A glazed cabinet door weighing 54 N hangs on two wheels that run along the upper edge of a flat steel track. Please design the wheel. We use 12,000 a year, indoors and dry.

The track is 4 mm thick. On both sides it has bolt heads or spacers whose tops come within 9 mm of the upper edge. The wheel must hold the door in the track's plane, and stay on if the door is lifted 1.5 mm, where a stop acts.

It turns on a fixed steel sleeve of 12 mm diameter, between two strap legs 14 mm apart. The axle's centre is 22 mm above the track's edge, and the strap closes 35 mm above the axle. One wheel may briefly carry the whole door. Sliding the door should take well under 15 N, without grease.

Acetal slides on steel without grease and can be moulded, which 12,000 a year justifies. The axle height gives a 44 mm tread. With friction of 0.3 in the bore, the door needs 54 x 0.3 x 6/22 = 4.4 N.

Flanges 5 mm deep make a 54 mm wheel. They stay on the track through the 1.5 mm lift, with 3.5 to spare, and pass 4 mm above the spacers. The groove is 4.8 mm wide at the tread and opens outwards, so the track has 0.4 mm on each side.

The hub is 13 mm long, which leaves 0.5 mm to each strap leg and spreads 54 N to 0.34 MPa in the 12.3 mm bore. Between hub and rim I core both faces down to a 3 mm web, close to the other walls, so that it cools evenly. The groove is an undercut, so the mould needs slides around the rim.

The model, in CadQuery:

```python
"""Wheel. Grooved for the track and cored from both faces."""

import cadquery as cq

WHEEL_D, TREAD_D, WHEEL_W = 54, 44, 12
TREAD_W, HUB_D, HUB_W, WHEEL_BORE, WHEEL_WALL = 4.8, 18, 13, 12.3, 3

bore_r, hub, tread, rim = WHEEL_BORE / 2, HUB_D / 2, TREAD_D / 2, WHEEL_D / 2
section = (
    cq.Sketch()
    .polygon([
        (bore_r, 0), (tread, 0), (tread, TREAD_W / 2), (rim, TREAD_W / 2 + 0.5), (rim, WHEEL_W / 2),
        (tread - WHEEL_WALL + 0.2, WHEEL_W / 2), (tread - WHEEL_WALL, WHEEL_WALL / 2), (hub + 0.2, WHEEL_WALL / 2),
        (hub, HUB_W / 2), (bore_r + 0.06, HUB_W / 2), (bore_r, 0),
    ])
    .vertices(cq.selectors.BoxSelector((0, WHEEL_WALL / 2 - 0.1, -1), (rim, WHEEL_WALL / 2 + 0.1, 1)))
    .fillet(1)
    .reset()
    .vertices(cq.selectors.BoxSelector((tread - 0.1, TREAD_W / 2 - 0.1, -1), (tread + 0.1, TREAD_W / 2 + 0.1, 1)))
    .fillet(0.4)
    .reset()
)

wheel = (
    cq.Workplane("XZ")
    .placeSketch(section)
    .revolve(360, (0, 0, 0), (0, 1, 0))
    .mirror("XY", union=True)
    .clean()
)

result = wheel
```
